This is the top surface of a robot's base, between the surrounding cover and a column that rises through it; it hides the electronics, bears no more than a hand laid on it, and slides up the column together with the cover for service. From the column's axis at floor level, y to the rear, the cover's opening is a superellipse of exponent 3.3 with half axes of 170 and 212 mm centred at y = 2, and the cover, 2.5 mm thick, has its top at 252 - (y - 150)²/2500 mm; the column measures 194 by 172 mm, its front and rear bowed to a radius of 160 mm as far as 16° to each side and its corners rounded to 66 mm, a 42 mm lidar dome has its centre at y = -183, z = 212, and a 53 mm ring round a second dome stands at y = 186. Four posts carry the surface from below at (±129, -38) and (±112, 84), and 60 are needed a year.

A curved surface about 350 by 440 mm, 60 times a year, suits vacuum forming: one cheap tool, then a router trims the edge and the three openings. I take ABS with a 2.6 mm wall, painted black.

The edge runs 7 mm under the cover all round, as a land for glue, and follows the cover's fall toward the front. Inside it the surface steps down 10 mm over a 21 mm wide slope. The step stiffens the sheet and releases from the tool.

The front dome's centre lies higher than the lowered surface, so the sheet swells into a smooth mound up to z = 213. At the sides and behind, only the half sphere looks out; in front the mound has already fallen to z = 203 at the opening's edge, and 9 mm of the lidar's black neck show below the half sphere. Measured from the dome's centre, the mound runs out over 28 mm in front, where there is little room, and about 80 mm elsewhere. The column's opening has 1.5 mm of play, so that the deck can slide. The domes' openings are 43.2 and 54.2 mm.

The model, in FreeCAD:

```python
"""Deck."""

import math

import FreeCAD as App
import Part
from FreeCAD import Vector

BOND = 0.15  # glue line on plastics
DECK_TOP, DECK_CREST, DECK_CROWN = 252, 150, 2500  # the deck falls from its crest as a parabola
DECK_W, DECK_L, DECK_Y, DECK_N, DECK_LAP = 170, 212, 2, 3.3, 7
FORMED_WALL, DECK_WALL = 2.5, 2.6
LIDARS = {"front": (-183, 233), "rear": (186, 257)}
DOME_D = 42
BEZEL_D = 53
MOUND = {"top": 213, "crown": 15, "front": 28, "side": 78, "rear": 84}  # the deck swells round the front dome: its height, the radius of its crown, and how far it runs out each way
COLUMN_W, COLUMN_D, COLUMN_R, COLUMN_CROWN, COLUMN_FACET = 97, 86, 66, 160, 16  # half sizes, corner and crown radii, angle between them


def even(rows, count, span=5):
    """Rows at even steps, on curves that pass through the given ones and never overshoot them. The first span columns are lengths."""
    steps = [math.dist(a[:span], b[:span]) for a, b in zip(rows, rows[1:])]
    rates = [[(v - u) / h for u, v in zip(a, b)] for a, b, h in zip(rows, rows[1:], steps)]
    slopes = [rates[0], *([2 * p * q / (p + q) if p * q > 0 else 0 for p, q in zip(a, b)] for a, b in zip(rates, rates[1:])), rates[-1]]
    out = []
    for i in range(count):
        s, k = i * sum(steps) / (count - 1), 0
        while k < len(steps) - 1 and s > steps[k]:
            s, k = s - steps[k], k + 1
        t, h = s / steps[k], steps[k]
        out.append([(1 + 2 * t) * (1 - t) ** 2 * a + t * (1 - t) ** 2 * h * p + t * t * (3 - 2 * t) * b + t * t * (t - 1) * h * q for a, b, p, q in zip(rows[k], rows[k + 1], slopes[k], slopes[k + 1])])
    return out


def oval(w, l, y, n, count=56):
    """Points round a superellipse, evenly spread."""
    turns = [k * math.tau / 1440 for k in range(1441)]
    fine = [(w * math.copysign(abs(math.sin(t)) ** (2 / n), math.sin(t)), y + l * math.copysign(abs(math.cos(t)) ** (2 / n), math.cos(t))) for t in turns]
    run = [0]
    for a, b in zip(fine, fine[1:]):
        run.append(run[-1] + math.dist(a, b))
    points, i = [], 0
    for k in range(count):
        s = run[-1] * k / count
        while run[i + 1] <= s:
            i += 1
        points.append(tuple(a + (b - a) * (s - run[i]) / (run[i + 1] - run[i]) for a, b in zip(fine[i], fine[i + 1])))
    return points


def ring(points):
    curve = Part.BSplineCurve()
    curve.interpolate(Points=points, PeriodicFlag=True, Parameters=[float(k) for k in range(len(points) + 1)])
    return Part.Wire([curve.toShape()])


def deck_z(y):
    return DECK_TOP - (y - DECK_CREST) ** 2 / DECK_CROWN


def tub(rows, count, wall=0, round_it=56, swell=lambda x, y, z: z):
    """A solid through rings (half width, half length, z, centre y, fullness, share of the deck's fall). With wall: that much inside, and open below."""
    rows, rings = even(rows, count, 3), []
    grid = [[Vector(x, y, swell(x, y, z + fall * (deck_z(y) - DECK_TOP))) for x, y in oval(w, l, centre, n, round_it)] for w, l, z, centre, n, fall in rows]
    for i, points in enumerate(grid):
        below, above = grid[max(i - 1, 0)], grid[min(i + 1, count - 1)]
        inward = [(points[(k + 1) % len(points)] - points[k - 1]).cross(above[k] - below[k]).normalize() for k in range(len(points))]
        moved = [p + n * wall for p, n in zip(points, inward)]
        z = rows[i][2] - wall
        rings.append(ring([Vector(p.x, p.y, z) for p in moved] if i in (0, count - 1) else moved))
    return Part.makeLoft(rings, True, False, False, 8)


def deck_outline(inset=0):
    return Part.Face(ring([Vector(x, y, 0) for x, y in oval(DECK_W - inset, DECK_L - inset, DECK_Y, DECK_N)]))


def column_corners(inset=0):
    """The corners and radii of the column's front half, from right to left."""
    facet = math.radians(COLUMN_FACET)
    apex = COLUMN_D - COLUMN_CROWN + (COLUMN_CROWN - inset) / math.cos(facet)
    side = (COLUMN_W - inset, (COLUMN_W - inset) * math.tan(facet) - apex)
    return [(-side[0], side[1], COLUMN_R - inset), (0, -apex, COLUMN_CROWN - inset), (*side, COLUMN_R - inset)]


def outline(corners):
    """A face through corners (x, y, radius)."""
    points, arcs, edges = [Vector(x, y, 0) for x, y, _ in corners], [], []
    for k, (_, _, r) in enumerate(corners):
        p = points[k]
        a, b = (points[k - 1] - p).normalize(), (points[(k + 1) % len(points)] - p).normalize()
        half = a.getAngle(b) / 2
        middle = p + (a + b).normalize() * (r / math.sin(half) - r)
        arcs.append((p + a * (r / math.tan(half)), middle, p + b * (r / math.tan(half))))
    for k, (start, middle, end) in enumerate(arcs):
        edges.append(Part.makeLine(arcs[k - 1][2], start))
        edges.append(Part.Arc(start, middle, end).toShape())
    return Part.Face(Part.Wire(edges))


def column_plan(inset=0):
    front = column_corners(inset)
    return front + [(-x, -y, r) for x, y, r in front]


def column_outline(inset=0):
    return outline(column_plan(inset))


def prism(face, low, high):
    """A face of the XY plane, drawn out from low to high."""
    return face.translated(Vector(0, 0, low)).extrude(Vector(0, 0, high - low))


def disc(d, at=(0, 0)):
    return Part.Face(Part.Wire([Part.makeCircle(d / 2, Vector(*at, 0))]))


DECK_RIM, DECK_DIP = DECK_TOP - FORMED_WALL - 2 * BOND, DECK_TOP - 13
DECK_RINGS = [(DECK_W + 30, DECK_L + 30, 165, DECK_Y, DECK_N, 0), (DECK_W + 25, DECK_L + 25, DECK_RIM - 8, DECK_Y, DECK_N, 0.95), (DECK_W + 14, DECK_L + 14, DECK_RIM, DECK_Y, DECK_N, 1),
              (DECK_W - 5, DECK_L - 5, DECK_RIM, DECK_Y, DECK_N, 1), (DECK_W - 26, DECK_L - 26, DECK_DIP, DECK_Y, DECK_N, 1), (116, 128, DECK_DIP, DECK_Y, 3, 1),
              (COLUMN_W, COLUMN_D, DECK_TOP - 3, 0, 2.5, 0.85), (40, 36, DECK_TOP - 8, 0, 2, 0)]


def mound_z(x, y, z):
    """The deck's height, where it rises smoothly from z to the front dome."""
    v = y - LIDARS["front"][0]
    r, reach = math.hypot(x, v), math.hypot(x / MOUND["side"], v / (MOUND["rear"] if v > 0 else MOUND["front"]))
    t = min((r - MOUND["crown"]) / (r / reach - MOUND["crown"]), 1) if r > MOUND["crown"] else 0
    return z + (MOUND["top"] - z) * (1 - t) ** 3 * (1 + 3 * t)


def deck_body(wall=0):
    return tub(DECK_RINGS, 56, wall, round_it=112, swell=mound_z)


def deck_windows():
    return [column_outline(-1.5), *(disc(d + 1.2, (0, y)) for d, (y, _) in zip((DOME_D, BEZEL_D), LIDARS.values()))]


deck = deck_body().common(prism(deck_outline(-DECK_LAP), 170, 300))
deck = deck.cut(deck_body(DECK_WALL))
for window in deck_windows():
    deck = deck.cut(prism(window, 150, 300))

result = deck
Part.show(result)
```
